Design the upper cover of a spray drone's electronics body. It closes on a lower shell along a flat seam, which is the datum (z = 0, nose toward -y).
- Seam outline, mirrored about x = 0: (46,-174), (52,-158), (111,-124), (143,-92), (163,-34), (163,34), (143,92), (111,124), (42,164) mm.
- Six arms leave through the seam at 60° steps, starting on +x. Each has a rubber grommet that fits a 47 mm round opening centred on the seam.
- The lower shell has M3 threads 7 mm above the seam at (±150, ±72) and (±21, 164), square to the walls.
- A camera covers the seam at the nose.
- A plate inside, with its screw heads, stands 31.5 mm high.
- Sun, rain, spray from above and the side. The crew lifts the cover off for service.
- 1,000 a year.

Sun and rain point to ASA, and a thin shell with this outline is an injection moulding. The wall is 1.8 mm, but only about 1.5 mm in the narrow sloping band between the side walls and the roof.

A flat roof would drum and hold water. This one is domed on a 600 mm radius and rises to 61 mm along a low spine, well clear of the 31.5 mm inside. The side walls lean inward as they rise, which also lets the part leave the mould. Four sloping facets cut the shoulders.

The seam is where water would get in. A skirt 1.6 mm thick therefore hangs 6 mm below it, outside the lower shell with a 0.6 mm gap, so that water drips past the joint. It stops at the arms and the nose, where grommets and camera cover the seam.

Each arm opening is half of a 47 mm circle, so the canopy lifts straight off with the arms in place. The six 3.4 mm screw holes are drilled in a jig, because they run sideways to the mould's opening.

CAD program (CadQuery, mm):

```python
"""Canopy."""

import math
import cadquery as cq

ARMS = 6
SHELL_WALL, SHELL_R = 1.8, 163
SHELL_PLAN = [(46, -174), (52, -158.2), (111, -124.1), (143, -92), (163, -34), (163, 34), (143, 92), (111, 124.1), (42, 164)]
CANOPY_ROWS = [(0, 0), (31, 1), (66, 26)]  # height, inset
ROOF_R, ROOF_Z, SPINE_Z = 600, 59.5, 61
SPINE_HALF, SPINE_Y, SPINE_R, SPINE_LEAN = 65, 30, 760, 20
SHOULDER_R, SHOULDER_Z, SHOULDER_SLOPE = 170, 22, 35
ARM_PORT_D = 47
SKIRT_DROP, SKIRT_GAP, SKIRT_T = 6, 0.6, 1.6  # the canopy laps over the lower shell and sheds water
TAB_SCREW_Z = 7


def slope(length, angle):
    return length * math.tan(math.radians(angle))


def radial(radius, angle, side=0):
    c, s = math.cos(math.radians(angle)), math.sin(math.radians(angle))
    return radius * c - side * s, radius * s + side * c


def both_sides(points):
    return [*points, *((-p[0], *p[1:]) for p in reversed(points))]


def faceted(rows, wall=0):
    sections = []
    for z, inset in rows:
        inset += wall * (1.2 if inset > 1 else 1)
        section = cq.Wire.makePolygon([cq.Vector(x, y, z) for x, y in both_sides(SHELL_PLAN)], close=True)
        sections.append(section.offset2D(-inset, "intersection")[0] if inset else section)
    return cq.Workplane(obj=cq.Solid.makeLoft(sections, True))


def canopy_body(wall=0):
    roof = (
        cq.Workplane("XY")
        .cylinder(200, ROOF_R - wall)
        .rotate((0, 0, 0), (0, 1, 0), 90)
        .translate((0, 0, SPINE_Z - ROOF_R))
    )
    for side in (-1, 1):
        cone = cq.Solid.makeCone(
            SPINE_R - wall + slope(SPINE_Z, SPINE_LEAN), SPINE_R - wall - slope(9, SPINE_LEAN), SPINE_Z + 9
        )
        roof = roof.intersect(
            cq.Workplane(obj=cone)
            .rotate((0, 0, 0), (0, 0, 1), 90)
            .translate((side * (SPINE_HALF - SPINE_R), SPINE_Y, -1))
        )
    roof = roof.union(
        cq.Workplane("XY")
        .sphere(ROOF_R - wall)
        .rotate((0, 0, 0), (0, 1, 0), 90)
        .translate((0, 0, ROOF_Z - ROOF_R))
    )
    body = faceted(CANOPY_ROWS, wall).intersect(roof)
    for angle in (32, 148, 212, 328):
        facet = cq.Plane(
            origin=(*radial(SHOULDER_R, angle), SHOULDER_Z),
            normal=(*radial(slope(1, SHOULDER_SLOPE), angle), 1),
        )
        body = body.cut(cq.Workplane(facet).workplane(offset=-wall).rect(600, 600).extrude(300))
    return body


def on_wall(a, b, share):
    """A place on the seam between two corners of the plan; its Z points outward, its Y up."""
    run = cq.Vector(*b) - cq.Vector(*a)
    return cq.Plane(origin=cq.Vector(*a) + run * share, xDir=run, normal=cq.Vector(run.y, -run.x, 0))


PLAN = both_sides(SHELL_PLAN)
TABS = [on_wall(PLAN[i], PLAN[i + 1], share) for i, share in ((3, 0.35), (5, 0.65), (8, 0.25), (8, 0.75), (11, 0.35), (13, 0.65))]
NOSE_Y = SHELL_PLAN[0][1]


def canopy_skirt():
    """Open where the arms' grommets and the camera cover the seam."""
    out, half = SKIRT_GAP + SKIRT_T, ARM_PORT_D / 2 + 4.5
    skirt = faceted([(-SKIRT_DROP, -out - 0.15), (1, -out), (3.5, 0.4)])
    skirt = skirt.cut(faceted([(-SKIRT_DROP, -SKIRT_GAP - 0.15), (0, -SKIRT_GAP)]))
    for k in range(ARMS):
        port = cq.Plane(
            origin=(*radial(SHELL_R - 4, 60 * k), 0),
            xDir=(*radial(0, 60 * k, 1), 0),
            normal=(*radial(1, 60 * k), 0),
        )
        opening = both_sides([(half + 0.6, -SKIRT_DROP - 1), (half, 4)])
        skirt = skirt.cut(cq.Workplane(port).polyline(opening).close().extrude(10))
    nose = cq.Plane(origin=(0, NOSE_Y + 1, 0), normal=(0, 1, slope(1, 3)))
    return skirt.cut(cq.Workplane(nose).rect(400, 400).extrude(-50))


canopy = canopy_body().union(canopy_skirt()).cut(canopy_body(SHELL_WALL))

for k in range(ARMS):
    port = cq.Plane(
        origin=(*radial(SHELL_R - 8, 60 * k), 0),
        xDir=(0, 0, -1),
        normal=(*radial(1, 60 * k), 0),
    )
    canopy = canopy.cut(cq.Workplane(port).circle(ARM_PORT_D / 2).extrude(12))

for tab in TABS:
    canopy = canopy.cut(
        cq.Workplane(tab).workplane(offset=0.5).center(0, TAB_SCREW_Z).circle(3.4 / 2).extrude(-4.5)
    )

result = canopy
```
